An aluminium deck turns endlessly at up to 60 degrees a second, and an inductive switch below it must see once per turn where zero is. The switch is 12 mm in diameter with a range of 4 mm; it stands 240 mm from the deck's axis, its face 4.4 mm below the deck's underside, where two M4 threads are ready 260 mm from the axis, 9 mm either side of the zero line. One target is needed per vehicle, 300 a year, in dry and dusty air.

The switch responds best to steel, so a small plate of it under the aluminium deck makes the signal. I laser-cut it from 1.9 mm galvanised sheet, which leaves 2.5 mm to the switch, well inside its range.

The plate is 38 mm long radially and reaches from 230 to 268 mm off the axis. It covers the whole 12 mm face with 4 mm to spare on the inside. Across, it measures 32 mm, or 7.6 degrees at the switch. At full speed the signal lasts about 0.13 s.

Both 4.5 mm holes lie near the outer end, so the screw heads pass about 10 mm outside the switch and can't touch it. The corners are rounded to 3 mm.

The part in OpenSCAD (millimetres):

```openscad
// Zero flag. The origin is the plate's centre, 249 mm from the deck's axis; +x points away from that axis, and z = 0 is the face toward the switch.

$fn = 96;

CLEAR_M4 = 4.5;  // clearance hole for M4
TRAY_T = 1.9;
FLAG = [38, 32];
FLAG_R = 3;
FLAG_SCREWS = [[11, -9], [11, 9]];
eps = 0.01;

// Round holes along z at the given [x, y].
module bores(diameter, points, z0, z1) {
    for (p = points)
        translate([p[0], p[1], z0])
            cylinder(d = diameter, h = z1 - z0);
}

module flat(size, thickness, radius) {
    linear_extrude(thickness)
        offset(r = radius)
            square([size[0] - 2 * radius, size[1] - 2 * radius], center = true);
}

difference() {
    flat(FLAG, TRAY_T, FLAG_R);
    bores(CLEAR_M4, FLAG_SCREWS, -eps, TRAY_T + eps);
}
```
